- Holds a robot's plug sockets in front of its cable duct and shelters the wiring between them.
- Behind: the duct's steel face, flat over a width of 111 mm between its rounded edges, with a window 96 × 152 mm whose corners are cut off by 24 mm, and clearance holes for M6 at ±46 and ±72 mm from the window's centre.
- In front: a socket plate, 116 × 166 mm, with the same hole pattern. It stands parallel to the duct, 105 mm out, so that cores of 10 mm² can turn behind it.
- The largest socket body is 35 × 112 mm, 16 mm off centre, and reaches 6 mm behind the plate.
- People pull on the plugs with 100 N and bump into them.
- The joint faces must conduct, for earthing.
- Workshop with coolant mist.
- Yearly need: 500.

This is a short tube with threads at both ends. A folded sheet box would need nuts or welded blocks in eight places. A casting brings them along: the inside is an octagon, and its cut corners leave solid columns where the M6 threads go in from each end.

The outside is 120 × 170 mm at the duct. It overhangs the duct's flat by over 4 mm on each side, so the long walls bear on a strip of only 1.6 mm there; the columns take the force of the screws. The walls are about 6 mm thick, which is ample for 100 N and withstands bumps. Inside, 101 × 151 mm remain at the narrow end, and the large socket clears the corners.

Outside and inside narrow toward the same end, so the pattern draws from the sand. At 500 a year a sand pattern is cheap, and a die would hardly pay. A356 casts well, is light and conducts.

Both ends are milled flat and parallel, 105 mm apart, and are left unpainted where they touch. Bare aluminium on steel corrodes in coolant mist, so a bead of sealant is run round the outside of each joint once its screws are tight. It also fills the gap at the duct's rounded edges.

The part in CadQuery (millimetres):

```python
"""Connector box. Its face on the duct is z = 0, the socket plate's is z = 105, and y points up."""

import math
import cadquery as cq

STOCK = 4  # machining stock on castings
DRAFT = math.tan(math.radians(2))

DUCT_T = 3
INLET_W = 120
INLET_H = 170
INLET_L = 105
CORNER_R = 8

BOLT_SIZE = 6
BOLT_PITCH = 1
BOLT_LENGTH = 16
BOLT_SPOTS = [(x, y) for x in (-46, 46) for y in (-72, 72)]


def octagon(width, height, cut, r):
    quarter = [(width / 2, height / 2 - cut), (width / 2 - cut, height / 2)]
    corners = [(x * u, y * v) for u, v in ((1, 1), (-1, 1), (-1, -1), (1, -1)) for x, y in quarter[::u * v]]
    return cq.Sketch().polygon(corners + corners[:1]).vertices().fillet(r)


def rounded_rect(width, height, r):
    return cq.Sketch().rect(width, height).vertices().fillet(r)


def inlet_body():
    """The casting, with stock on both ends."""
    length = INLET_L + 2 * STOCK
    less = 2 * length * DRAFT
    top = cq.Location(cq.Vector(0, 0, length))
    outside = (
        cq.Workplane("XY", origin=(0, 0, -STOCK))
        .placeSketch(
            rounded_rect(INLET_W, INLET_H, CORNER_R),
            rounded_rect(INLET_W - less, INLET_H - less, CORNER_R).moved(top),
        )
        .loft(ruled=True)
    )
    inside = (
        cq.Workplane("XY", origin=(0, 0, -STOCK))
        .placeSketch(
            octagon(INLET_W - 12, INLET_H - 12, 26, CORNER_R),
            octagon(INLET_W - 19, INLET_H - 19, 23, CORNER_R).moved(top),
        )
        .loft(ruled=True)
    )
    return outside.cut(inside)


def tapped_hole():
    """A threaded hole down from the origin, with its drill point."""
    thread_depth = math.ceil(BOLT_LENGTH - DUCT_T + 2 * BOLT_PITCH)
    depth = thread_depth + 3 * BOLT_PITCH
    r = (BOLT_SIZE - BOLT_PITCH) / 2
    return (
        cq.Workplane("XZ")
        .polyline([
            (0, 0),
            (BOLT_SIZE / 2, 0),
            (BOLT_SIZE / 2, -thread_depth),
            (r, -thread_depth),
            (r, -depth),
            (0, -depth - r / math.tan(math.radians(70))),
        ])
        .close()
        .revolve(360, (0, 0), (0, 1))
        .val()
    )


UNDERSIDE = cq.Plane((0, 0, 0), (1, 0, 0), (0, 0, -1))
INLET_TOP = cq.Plane((0, 0, INLET_L), (1, 0, 0), (0, 0, 1))

# both ends milled to length
box = inlet_body().intersect(
    cq.Workplane("XY").box(INLET_W + 20, INLET_H + 20, INLET_L, centered=(True, True, False))
)

hole = tapped_hole()
for face in (UNDERSIDE, INLET_TOP):
    box = (
        box.copyWorkplane(cq.Workplane(face))
        .pushPoints(BOLT_SPOTS)
        .cutEach(lambda loc: hole.moved(loc), useLocalCoords=True)
    )

result = box
```
